A belly pod carries a sealed instrument under an underwater robot. It may flood. Stations run aft from the nose, heights from the centre line.

- Fit under a curved belly at heights -64 to -47, on four M3 threads facing sideways, 41 from the centre, at stations 417 and 472, height -56. Each thread is in a lug 12 long that hangs down to height -61; the pod goes on over the lugs from below.
- Hold an instrument can 55 across and 106 long, axis at height -90, from station 466 to 572. It goes in from aft.
- Carry the can's end cap, 86 across, against station 572, with four M4 screws on a 72 circle.
- Hold eight brass plates, 25 × 56 × 3, centred at station 445.5 from height -124 up, on two M4 hexagon bolts 32 apart.
- Clear a cable plug at station 434, 20 to the left, reaching down to height -80.
- Stay above height -160.
- Trapped air must escape. The loaded pod weighs 1.2 kg. 20 a year.

A flooded pod has equal pressure on both sides, so it can be a 3 mm shell. Printing it in PA12 forms the belly's curve, the can's seats and the bolt pockets together, with no mould. It is painted black.

The pod is 96 mm wide and ends at height -138. Its front rakes back at 22 degrees with a 4 mm rounded edge. A wall at the front and a thick ring at the rear carry the can in 55.4 mm bores. The rear ring also takes inserts for the cap's four screws.

The aft lugs need room in the front wall. A cut right across it, from station 464, would leave only 0.8 mm over the can, and a web 1 mm thick in front of the lugs, both too thin for a sound print. So each lug has a cut of its own, which keeps 28 mm and more from the centre and starts just ahead of the wall. This leaves 2.1 mm over the can, and no web.

The plate bolts' heads sit in hexagon pockets open from below, so they cannot turn while the nuts are tightened. The four mounting screws are countersunk into 5 mm walls.

Two 10 mm holes in the floor let water in. Four slots on each side, 12 by 3 mm, lie right under the belly, where the last air gathers.

The part in CadQuery (millimetres):

```python
"""Pod."""

import math
import cadquery as cq

FRONT_SEAM, REAR_SEAM, SEAM = 168, 568, 0.25
BOND = 0.1
FRONT_ROW, REAR_ROW = (66, -60, 73, 2.8, 2.2, 5), (56, -47, 78, 3.3, 2.2, 10)
HULL_ROWS = [(FRONT_SEAM + SEAM, *FRONT_ROW), (200, 68, -62, 78, 3, 2.2, 6), (240, 69.5, -64, 83, 3.1, 2.2, 8), (280, 70, -65, 86, 3.1, 2.2, 9),
             (330, 70, -65, 87, 3.1, 2.2, 10), (380, 70, -64, 87, 3.1, 2.2, 10), (430, 69, -62, 86, 3.1, 2.2, 10), (480, 66, -59, 84, 3.1, 2.2, 10),
             (530, 61, -53, 81, 3.2, 2.2, 10), (REAR_SEAM - SEAM, *REAR_ROW)]
PLATE_X = 445.5
PLATE_Z = -124
PLATE_BOLTS = ((0, -16), (0, 16))
PLATE_FLOOR = 6
CYLINDER_D = 55
CYLINDER_BORE = 50
POD_Z, POD_END, POD_WALL, POD_CHIN, POD_RAKE, POD_SCREWS, POD_SCREW_Z, POD_LUG = -90, 572, 3, 434, 22, (417, 472), -56, 41
POD_ROWS = [(385, 48, -138, -8, 4, 2, POD_Z), (440, 48, -138, -13, 3.8, 2, POD_Z), (480, 48, -138, -20, 3.4, 2, POD_Z),
            (535, 48, -138, -35, 2.4, 2, POD_Z), (POD_END, 48, -138, -42, 2, 2, POD_Z)]
POD_EDGE, POD_VENTS, POD_VENT, POD_FLOOD_HOLES, POD_FLOOD_D = 4, (431, 455, 487, 553), (12, 3), ((450, 0), (540, 0)), 10  # it floods from below, and its air leaves under the belly
PAYLOAD_PCD = 72
CAN_LENGTH = 106
CLEAR = {3: 3.4, 4: 4.5}  # clearance holes
SUNK = {3: 6.72}  # heads to ISO 10642
POD_SEAT = 5


def block(x0, x1, y0, y1, z0, z1):
    return cq.Workplane(origin=(x0, y0, z0)).box(x1 - x0, y1 - y0, z1 - z0, centered=False)


def behind_rake(wall):
    """The space behind the pod's raked front, less a wall."""
    return block(wall, 400, -60, 60, -90, 300).rotate((0, 0, 0), (0, 1, 0), -POD_RAKE).translate((POD_CHIN, 0, POD_ROWS[0][2]))


def superellipse(half, high, power, angle):
    c, s = math.cos(angle), max(math.sin(angle), 0)
    return half * math.copysign(abs(c) ** (2 / power), c), high * round(s, 12) ** (2 / power)


def section(x, half, z0, z1, above, below, mid):
    """The outline of the hull or the pod at one station."""
    edges = []
    for high, power in ((z1 - mid, above), (z0 - mid, below)):
        fine = [cq.Vector(x, y, mid + z) for y, z in (superellipse(half, high, power, k * math.pi / 400) for k in range(401))]
        run = [0]
        for a, b in zip(fine, fine[1:]):
            run.append(run[-1] + (b - a).Length)
        points = [fine[0]]
        for k in range(1, 12):
            s = run[-1] * k / 12
            i = sum(r <= s for r in run) - 1
            points.append(fine[i] + (fine[i + 1] - fine[i]) * ((s - run[i]) / (run[i + 1] - run[i])))
        points.append(fine[-1])
        ways = [cq.Vector(0, 0, way * high).normalized() * (run[-1] / 12) for way in (1, -1)]
        edges.append(cq.Edge.makeSpline(points, tangents=ways, parameters=list(range(13)), scale=False))
    return cq.Wire.assembleEdges(edges)


def even(rows, count):
    """Rows at even steps, on curves that pass through the given ones and never overshoot them."""
    steps = [math.hypot(b[0] - a[0], max(abs(v - u) for u, v in zip(a[1:4], b[1:4]))) for a, b in zip(rows, rows[1:])]
    rates = [[(v - u) / h for u, v in zip(a, b)] for a, b, h in zip(rows, rows[1:], steps)]
    slopes = [rates[0], *([2 * p * q / (p + q) if p * q > 0 else 0 for p, q in zip(a, b)] for a, b in zip(rates, rates[1:])), rates[-1]]
    out = []
    for i in range(count):
        s, k = i * sum(steps) / (count - 1), 0
        while k < len(steps) - 1 and s > steps[k]:
            s, k = s - steps[k], k + 1
        t, h = s / steps[k], steps[k]
        out.append([(1 + 2 * t) * (1 - t) ** 2 * a + t * (1 - t) ** 2 * h * p + t * t * (3 - 2 * t) * b + t * t * (t - 1) * h * q
                    for a, b, p, q in zip(rows[k], rows[k + 1], slopes[k], slopes[k + 1])])
    return out


def inset(rows, wall):
    near = [(rows[max(k - 1, 0)], rows[min(k + 1, len(rows) - 1)]) for k in range(len(rows))]
    thick = lambda k, i: wall * math.hypot(1, (near[k][1][i] - near[k][0][i]) / (near[k][1][0] - near[k][0][0]))
    inner = [(r[0], r[1] - thick(k, 1), r[2] + thick(k, 2), r[3] - thick(k, 3), *r[4:]) for k, r in enumerate(rows)]
    return [r for r in inner if min(r[1], r[6] - r[2], r[3] - r[6]) > 4]


def body(rows, count, wall=0):
    """A smooth solid through the rows; with wall, the room inside it; with a wall below 0, a solid larger by that much."""
    rows = even(rows, count)
    return cq.Workplane(obj=cq.Solid.makeLoft([section(*r) for r in (inset(rows, wall) if wall else rows)]))


saddle = (
    cq.Workplane("YZ", origin=(POD_END - CAN_LENGTH - 3, 0, POD_Z))
    .circle(110 / 2)
    .circle((CYLINDER_BORE - 6) / 2)
    .extrude(11)
    .cut(block(0, 600, -14, 14, POD_Z + 31, 0))
)
lugs = (
    cq.Workplane("XZ", origin=(0, -POD_LUG - 0.2, 0))
    .pushPoints([(x, POD_SCREW_Z) for x in POD_SCREWS])
    .rect(14, 14)
    .extrude(14.8)
    .mirror("XZ", union=True)
)
seats = cq.Workplane(origin=(PLATE_X, 0, PLATE_Z)).pushPoints(PLATE_BOLTS).rect(40, 20).extrude(-PLATE_FLOOR - 10)
room = (
    body(POD_ROWS, 8, POD_WALL)
    .intersect(behind_rake(POD_WALL))
    .intersect(block(0, POD_END - 11, -60, 60, -150, 0))
    .cut(saddle)
    .cut(lugs)
    .cut(seats)
)
belly = body(HULL_ROWS, 12, -POD_VENT[1])

pod = body(POD_ROWS, 8).intersect(behind_rake(0)).intersect(block(0, 600, -60, 60, -150, -30))
pod = pod.faces("<X").edges("not %LINE").fillet(POD_EDGE)
pod = pod.cut(room).cut(body(HULL_ROWS, 12, -2 * BOND))
pod = pod.cut(block(REAR_SEAM - 6, 600, -60, 60, -48, 0))
pod = pod.cut(cq.Workplane("YZ", origin=(POD_END - CAN_LENGTH, 0, POD_Z)).circle((CYLINDER_D + 0.4) / 2).extrude(CAN_LENGTH + 1))

# room for each lug alone, so that the front wall stays whole over the can
for x in POD_SCREWS:
    for y0, y1 in ((-POD_LUG - 0.2, 13 - POD_LUG), (POD_LUG - 13, POD_LUG + 0.2)):
        pod = pod.cut(block(x - 9.5, x + 8, y0, y1, POD_SCREW_Z - 5.5, 0))

screws = (
    cq.Workplane("XY", origin=(0, POD_LUG + POD_SEAT, POD_SCREW_Z))
    .polyline([(0, 3), (SUNK[3] / 2, 3), (SUNK[3] / 2, 0), (CLEAR[3] / 2, (CLEAR[3] - SUNK[3]) / 2), (CLEAR[3] / 2, -POD_SEAT), (0, -POD_SEAT)])
    .close()
    .revolve(360, (0, 0, 0), (0, 1, 0))
    .mirror("XZ", union=True)
)
for x in POD_SCREWS:
    pod = pod.cut(screws.translate((x, 0, 0)))

pod = pod.cut(
    cq.Workplane("YZ", origin=(POD_END, 0, POD_Z)).polarArray(PAYLOAD_PCD / 2, 45, 360, 4).circle(5 / 2).extrude(12, both=True)
)
pod = pod.cut(
    cq.Workplane(origin=(0, 0, POD_ROWS[0][2])).pushPoints(POD_FLOOD_HOLES).circle(POD_FLOOD_D / 2).extrude(5, both=True)
)
vents = cq.Workplane(origin=(0, 0, -150)).pushPoints([(x, 0) for x in POD_VENTS]).rect(POD_VENT[0], 120).extrude(150)
pod = pod.cut(belly.intersect(vents))

bolts = cq.Workplane(origin=(PLATE_X, 0, PLATE_Z - PLATE_FLOOR)).pushPoints(PLATE_BOLTS)
pod = pod.cut(bolts.circle(CLEAR[4] / 2).extrude(PLATE_FLOOR + 1, both=True))
# these hold the bolts' heads
pod = pod.cut(
    cq.Workplane(origin=(PLATE_X, 0, PLATE_Z - PLATE_FLOOR))
    .pushPoints(PLATE_BOLTS)
    .polygon(6, 2 * 3.75 / math.cos(math.pi / 6))
    .extrude(-10)
)

result = pod
```
